- A levelling rod on a palletizing arm. It joins a fixed pin on the turret to a crank at the elbow and keeps the load level.
- Datum: lower eye's centre; x toward the upper eye, y toward the lower arm.
- Eyes: 1,350 mm apart on parallel axes. In each sit two taper roller bearings of 80 mm outside diameter, a 72 mm seal and a cap on four M6 screws (98 mm circle), all fitted from the same side. Room along each pin: 70 mm.
- Load: 5.3 kN, pull or push.
- Obstacle: with the arm right forward, a balancer barrel comes up from the +y side to y = 26 at x = 240. It overlaps the rod sideways.
- The −y side is free.
- Dusty hall. The rod moves with the arm and should be light.
- 400 a year; sand patterns are affordable, permanent moulds are not.

A straight rod would carry the load easily: an aluminium bar 60 mm wide and 30 mm deep buckles only at about 51 kN. But it reaches y = 15, while the barrel comes to y = 26, which leaves just 11 mm. Each degree that the arm runs past its range into its end buffers takes about 4 mm of that, so a hard stop could bring the two together. I bow the rod toward −y, by 195 mm at the middle. That leaves about 80 mm of air.

The bow turns a plain pull into bending: 5.3 kN × 195 mm = 1.0 kN·m. The section is therefore an I, 104 mm deep and 60 mm wide, with a 24 mm web. Stress is about 12 MPa, so the rod flexes little.

A curved I-beam with two thick eyes is natural work for sand casting. Aluminium A356 keeps it light.

- **Eyes:** 144 mm across at the parting and 70 mm wide, cored, then bored in one set-up so that their axes stay parallel.
- **Flanks:** the hollows beside the web taper by 10° to leave the sand cleanly.
- **Web:** three 8 mm holes hold the casting down for milling.

CAD program (build123d, mm):

```python
"""Rear rod."""

import math
from collections import defaultdict, namedtuple
from build123d import *

Holes = namedtuple("Holes", "face spots d depth kind sink pitch lead", defaults=("through", None, None, 0))  # sink: (diameter, height) of a spot face; lead: a chamfer at the mouth
Seat = namedtuple("Seat", "face d depth rough mouth", defaults=(0,))  # a bored recess, opened from the diameter rough; its lead-in lies mouth deep
Pad = namedtuple("Pad", "face d rough", defaults=(0,))  # a round machined face
Land = namedtuple("Land", "face length width")  # an oblong machined face
Bevel = namedtuple("Bevel", "face circles height draft", defaults=(0, None))  # the broken edge round a face; its outline runs round circles (x, y, radius), less the draft of a cast boss of that height
Bearing = namedtuple("Bearing", "name bore od width inner_width outer_width outer_grams inner_grams")
Seal = namedtuple("Seal", "shaft od width grams")
Pivot = namedtuple("Pivot", "bearing seal shoulder back end cap_d cap_t cap_circle bolt bolt_length washer_t apart", defaults=(0,))  # apart: between the cups of a pair that stands back to back


def polar(radius, angle, centre=(0, 0)):
    return (centre[0] + radius * math.cos(math.radians(angle)), centre[1] + radius * math.sin(math.radians(angle)))


def ring(diameter, count, start=None, centre=(0, 0)):
    """Spots on a bolt circle; they straddle the x axis unless start says otherwise."""
    return [polar(diameter / 2, (180 / count if start is None else start) + 360 * k / count, centre) for k in range(count)]


def round_bevel(face, radius, height=0, draft=None):
    return Bevel(face, [(0, 0, radius)], height, draft)


def upper(z, centre=(0, 0)):
    return Plane((*centre, z), x_dir=(1, 0, 0), z_dir=(0, 0, 1))


def under(z, centre=(0, 0)):
    return Plane((*centre, z), x_dir=(1, 0, 0), z_dir=(0, 0, -1))


PITCH = {3: 0.5, 4: 0.7, 5: 0.8, 6: 1, 8: 1.25, 10: 1.5, 12: 1.75, 16: 2, 20: 2.5, 24: 3}
DRILL_POINT, JIG_DRILL_POINT = 140, 118
LEAD_IN = 0.8
EDGE_BREAK, EDGE_PAST = 1, 1  # the chamfer on cut edges that a hand meets, and how far it runs on where a cast or flame-cut outline strays
DRAFT = 1.5
STOCK = 4
ROOT_R = 6
LOWER_L = 1350
ROD_PIVOT = Pivot(Bearing("30208", 40, 80, 19.75, 18, 16, 139, 281), Seal(50, 72, 8, 37), 16, 62, 75, 112, 8, 98, 16, 110, 6)
EYE_GAP = 5
SEAL_Z = 7
SEAL_SHOULDER = 3
CUP_BACK, CUP_FRONT = 5, 3.5  # how wide a shoulder may bear on each end of an outer ring
CAP_SCREW = 6
ROD_BOW, ROD_DEPTH, ROD_WIDTH, ROD_WEB, ROD_EYE_R = 195, 104, 60, 24, 72


def cup_ends(pivot):
    """Where the outer rings of a pivot's pair of bearings begin and end."""
    step = pivot.bearing.width - pivot.bearing.outer_width if pivot.apart else 0
    return pivot.shoulder + step, pivot.back - step


def cup_abutment(pivot):
    """The bore of what bears on the outer rings."""
    return pivot.bearing.od - 2 * (CUP_FRONT if pivot.apart else CUP_BACK)


def eye_bore(face, pivot, width, seal_z=SEAL_Z):
    """Bearing seat, seal seat with its shoulder, and cap screws of an eye, from the cap's side."""
    cored, mouth = pivot.seal.od - 12, pivot.end - seal_z - pivot.seal.width - 1
    seats = [(pivot.bearing.od, pivot.end - cup_ends(pivot)[0]), (cup_abutment(pivot), mouth)] if pivot.apart else [(pivot.bearing.od, mouth)]
    return [*(Seat(face, d, depth, cored) for d, depth in seats), Seat(face, pivot.seal.od, pivot.end - seal_z, cored, mouth), Seat(face, pivot.seal.od - 2 * SEAL_SHOULDER, width + 0.5, cored),
            Holes(face, ring(pivot.cap_circle, 4), CAP_SCREW, 14, "tapped")]


def tooling_holes(face, spots, depth):
    """Holes by which a casting is screwed down for machining."""
    return Holes(face, spots, 8, depth)


ELBOW_AT = (LOWER_L, 0)
EYE_W = ROD_PIVOT.end - EYE_GAP
ROD_ARC_R = ((LOWER_L / 2) ** 2 + ROD_BOW**2) / (2 * ROD_BOW)
ROD_ARC_CENTRE = (LOWER_L / 2, ROD_ARC_R - ROD_BOW)
REAR_ROD_FEATURES = [
    *[feature for end in ((0, 0), ELBOW_AT) for feature in (Pad(under(-EYE_W / 2, end), 150, 60), Pad(upper(EYE_W / 2, end), 150, 60), *eye_bore(upper(EYE_W / 2, end), ROD_PIVOT, EYE_W))],
    REAR_ROD_TOOLING := tooling_holes(upper(ROD_WEB / 2), [polar(ROD_ARC_R, angle, ROD_ARC_CENTRE) for angle in (-115, -90, -65)], ROD_WEB),
    *(round_bevel(face, ROD_EYE_R, EYE_W / 2) for end in ((0, 0), ELBOW_AT) for face in (under(-EYE_W / 2, end), upper(EYE_W / 2, end))),
]


def rim(circles, inset=0):
    """The outline that runs anticlockwise round circles (x, y, radius); a negative radius makes a hollow bend."""
    circles = [(Vector(x, y), r - inset) for x, y, r in circles]
    runs = []
    for (a, ra), (b, rb) in zip(circles, circles[1:] + circles[:1]):
        heading = math.atan2((b - a).Y, (b - a).X) + math.asin((ra - rb) / (b - a).length)
        outward = Vector(math.sin(heading), -math.cos(heading))
        runs.append((a + outward * ra, b + outward * rb))
    edges = []
    for (start, end), (following, _) in zip(runs, runs[1:] + runs[:1]):
        edges += [Edge.make_line(start, end), Edge.make_tangent_arc(end, end - start, following)]
    return Face(Wire(edges))


def disc(radius, centre=(0, 0)):
    return Face(Wire.make_circle(radius, upper(0, centre)))


def drafted(outline, start, end, edge=0, draft=DRAFT):
    """A cast block that narrows from z = start to z = end, with its far edge rounded."""
    block = Solid.extrude_taper(Pos(0, 0, start) * (outline if (outline.normal_at().Z > 0) == (end > start) else -outline), (0, 0, end - start), draft)
    return block.fillet(edge, block.faces().sort_by(Axis.Z)[-1 if end > start else 0].edges()) if edge else block


def slab(outline, low, parting, high, edge=0):
    """A cast block that narrows both ways from its parting."""
    return [drafted(outline, parting, low, edge), drafted(outline, parting, high, edge)]


def creases(casting, block):
    """The sharp inside corners of a casting that run along a block of it."""
    normals = defaultdict(list)
    for face in casting.faces():
        for edge in face.edges():
            normals[edge].append(face.normal_at(edge @ 0.5))
    turns = {edge: pair[0] - pair[-1] for edge, pair in normals.items()}
    return [edge for edge, turn in turns.items() if turn.length > 0.2 and block.distance_to(edge @ 0.5) < 0.01 and casting.is_inside(edge @ 0.5 + turn.normalized() * 0.3)]


def blend_in(block, radius=ROOT_R):
    """Adds a block to the casting that is being built, and rounds the corners where they meet."""
    block = add(block)
    fillet(creases(solid(), block), radius)


def rod(d, start, end, centre=(0, 0), face=Plane.XY):
    return Solid.make_cylinder(d / 2, abs(end - start), Plane(face.location * Pos(*centre, min(start, end))))


def spun(points):
    """The solid swept about z by the outline through points (radius, z)."""
    return Solid.revolve(Face(Wire.make_polygon([(r, 0, z) for r, z in points])), 360, Axis.Z)


def drill_size(holes):
    """Diameter and full depth of the drilled hole."""
    if holes.kind.startswith("tapped"):
        pitch = holes.pitch or PITCH[holes.d]
        return round(holes.d - pitch + 0.01, 1), holes.depth + (1 if "through" in holes.kind else 3 * pitch)
    if holes.kind.startswith("reamed"):
        return round(holes.d) - (0.2 if holes.d < 13 else 0.5), holes.depth + (1 if "through" in holes.kind else 0.2 if "jig" in holes.kind else 2)
    return holes.d, holes.depth + 1


def bevel_foot(bevel):
    """The circles round which the foot of an edge's chamfer runs, just outside the metal."""
    return [(x, y, r - math.tan(math.radians(bevel.draft or DRAFT)) * bevel.height + EDGE_PAST) for x, y, r in bevel.circles]


def cutter(feature):
    """What one hole, seat, face or broken edge takes away, with z = 0 at its face."""
    if isinstance(feature, Bevel):
        circles, depth = bevel_foot(feature), EDGE_BREAK + EDGE_PAST
        foot = rim(circles) if len(circles) > 1 else disc(circles[0][2])
        return Solid.extrude(Pos(0, 0, -depth) * foot, (0, 0, depth + EDGE_PAST)) - drafted(foot, -depth, EDGE_PAST, draft=45)
    if isinstance(feature, Land):
        return Solid.make_box(feature.length, feature.width, STOCK + 2, upper(0, (-feature.length / 2, -feature.width / 2)))
    r = feature.d / 2
    if isinstance(feature, Pad):
        return rod(feature.d, 0, STOCK + 2)
    if isinstance(feature, Seat):
        return spun([(0, STOCK + 2), (r + LEAD_IN, STOCK + 2), (r + LEAD_IN, -feature.mouth), (r, -feature.mouth - LEAD_IN), (r, -feature.depth), (0, -feature.depth)])
    mouth = [(0, feature.sink[1]), (feature.sink[0] / 2, feature.sink[1]), (feature.sink[0] / 2, 0), (r, 0)] if feature.sink else [(0, 1), (r, 1)]
    if feature.lead:
        mouth = [(0, 1), (r + feature.lead, 1), (r + feature.lead, 0), (r, -feature.lead)]
    if "through" in feature.kind:
        return spun([*mouth, (r, -feature.depth - 1), (0, -feature.depth - 1)])
    (d, depth), tip = drill_size(feature), JIG_DRILL_POINT if "jig" in feature.kind else DRILL_POINT
    return spun([*mouth, (r, -feature.depth), (d / 2, -feature.depth), (d / 2, -depth), (0, -depth - d / 2 / math.tan(math.radians(tip / 2)))])


def spots_of(feature, lift=0):
    return [feature.face.location * Pos(u, v, lift) for u, v in getattr(feature, "spots", [(0, 0)])]


def machine(*features):
    """Cuts the features from the part that is being built."""
    for feature in features:
        add([place * cutter(feature) for place in spots_of(feature)], mode=Mode.SUBTRACT, clean=False)


def bowed(depth, half_angle):
    """A slot along the rear rod's bow."""
    with BuildSketch(mode=Mode.PRIVATE) as slot:
        SlotArc(Edge.make_three_point_arc(*(polar(ROD_ARC_R, turn - 90, ROD_ARC_CENTRE) for turn in (-half_angle, 0, half_angle))), depth)
    return slot.sketch_local.face()


def rear_rod_form():
    with BuildPart() as link:
        add(slab(bowed(ROD_DEPTH, 32), -ROD_WIDTH / 2, 0, ROD_WIDTH / 2, 10))
        for side in (1, -1):
            add(drafted(bowed(ROD_DEPTH - 44, 26), side * ROD_WIDTH / 2, side * ROD_WEB / 2, 8, 10), mode=Mode.SUBTRACT)
        for end in ((0, 0), ELBOW_AT):
            blend_in(slab(disc(ROD_EYE_R, end), -EYE_W / 2 - STOCK, 0, EYE_W / 2 + STOCK))
    return link.part


form = rear_rod_form()
rooms = []
features = REAR_ROD_FEATURES

with BuildPart() as casting:
    add(form)
    for room in rooms:
        add(room, mode=Mode.SUBTRACT, clean=False)
    machine(*features)

result = casting.part
```
